Three small drives in a toy robot each need a worm on the motor's shaft, 600,000 a year in all.

Take the motor's front face as datum. The shaft is 2 mm, knurled, and 9 mm long from there; a boss round it stands 1.6 mm high. The nylon wheel has 40 straight teeth of module 0.5, is 3.5 mm wide, and its axle passes 10.9 mm ahead of the face and 13 mm to the side. One turn of the motor moves it one tooth. With the current off, the load must not turn the motor back.

The motor runs at 12,500 rpm and stalls at 3.6 N mm, which puts 58 N mm on the wheel. Greased. It is pushed on with a hand press and never comes off.

One tooth a turn means a single thread. The wheel's pitch radius is 10 mm, so 3 mm are left for the worm's. Its lead of 1.57 mm then climbs at under 5°, less than the friction angle of greased acetal on nylon, so the wheel can't drive it back.

Acetal suits the fast sliding on nylon, and a moulding costs far less than a cut brass worm. The mould parts along the axis, which the shallow thread with its 20° flanks allows, and a slide forms the bore.

The piece is 13 mm long and starts 2 mm from the motor's face, clear of the boss. The thread runs from about 4 mm along it to the free end, well past both sides of the mesh. The 1.94 mm bore is blind and grips 7 mm of shaft. It has to hold 58 / 10 = 5.8 N along the axis and the stall torque, and the knurl helps with both.

CAD program (build123d, mm):

```python
"""Worm. z runs along the shaft, from the worm's end next to the motor, 2 mm ahead of the motor's face."""

import math
from build123d import *

DRAFT = 1.0
WORM_MODULE = 0.5
WORM_R = 3
WORM_AHEAD = 10.9  # from the motor's face to the wheel's axle


def lean(height, draft=DRAFT):
    return abs(height) * math.tan(math.radians(draft))


def cut(*tools):
    add(list(tools), mode=Mode.SUBTRACT)


def turned(points, at=(0, 0), plane=Plane.XY, arc=360):
    """A solid of revolution standing on the plane, from (radius, height) corners; "arc" before a point bends the side through it."""
    points = [*points, points[0]]
    with BuildSketch(Plane.XZ, mode=Mode.PRIVATE) as profile:
        with BuildLine():
            for k, p in enumerate(points[1:], 1):
                if p == "arc":
                    ThreePointArc(points[k - 1], points[k + 1], points[k + 2])
                elif "arc" not in points[max(k - 2, 0):k]:
                    Line(points[k - 1], p)
        make_face()
    return revolve(profile.sketch, Axis.Z, arc, mode=Mode.PRIVATE).solid().moved(plane.location * Location((*at, 0)))


def post(at, d, z0, z1, draft=DRAFT, plane=Plane.XY):
    """A round post or hole, d across at z0, that tapers toward z1."""
    base = Plane((*at, z0), x_dir=(1, 0, 0), z_dir=(0, 0, z1 - z0))
    solid = Solid.make_cone(d / 2, d / 2 - lean(z1 - z0, draft), abs(z1 - z0), base) if draft else Solid.make_cylinder(d / 2, abs(z1 - z0), base)
    return solid.moved(plane.location)


def hole(at, d, z0, z1, plane=Plane.XY):
    return post(at, d, z0, z1, 0, plane)


def socket(at, d, z0, z1, plane=Plane.XY, grip=None):
    """A blind hole for a pin, with a lead-in at its mouth z0; a deep one is parallel only at its floor."""
    way, spare = math.copysign(1, z1 - z0), max(abs(z1 - z0) - (grip or 25 / d), 0)
    r, neck = d / 2 + lean(spare, 0.7), [(d / 2, z0 + way * (spare + 0.4))] * (spare > 0)
    return turned([(0, z0 - way * 0.3), (r + 0.3, z0 - way * 0.3), (r + 0.3, z0), (r, z0 + way * 0.4), *neck, (d / 2, z1), (0, z1)], at, plane)


SHAFT = 2
WORM_LEAD, WORM_LONG, WORM_START = math.pi * WORM_MODULE, 13, 2

root, tip = WORM_R - 1.2 * WORM_MODULE, WORM_R + 0.9 * WORM_MODULE
gap = lambda r: WORM_LEAD / 4 + 0.02 + (r - WORM_R) * math.tan(math.radians(20))
groove = Face(Wire.make_polygon([(r, 0, way * gap(r)) for r, way in ((root, -1), (tip + 0.2, -1), (tip + 0.2, 1), (root, 1))]))
turn = Solid.sweep(groove, Wire([Edge.make_helix(WORM_LEAD, WORM_LEAD, WORM_R)]), is_frenet=True)
mesh = WORM_AHEAD - WORM_START
with BuildPart() as worm:
    add(hole((0, 0), 2 * tip, 0, WORM_LONG))
    for k in range(-3, 4):
        cut(turn.moved(Location((0, 0, mesh + k * WORM_LEAD))))
    cut(socket((0, 0), SHAFT - 0.06, 0, WORM_LONG - 1.5))

result = worm.part
```
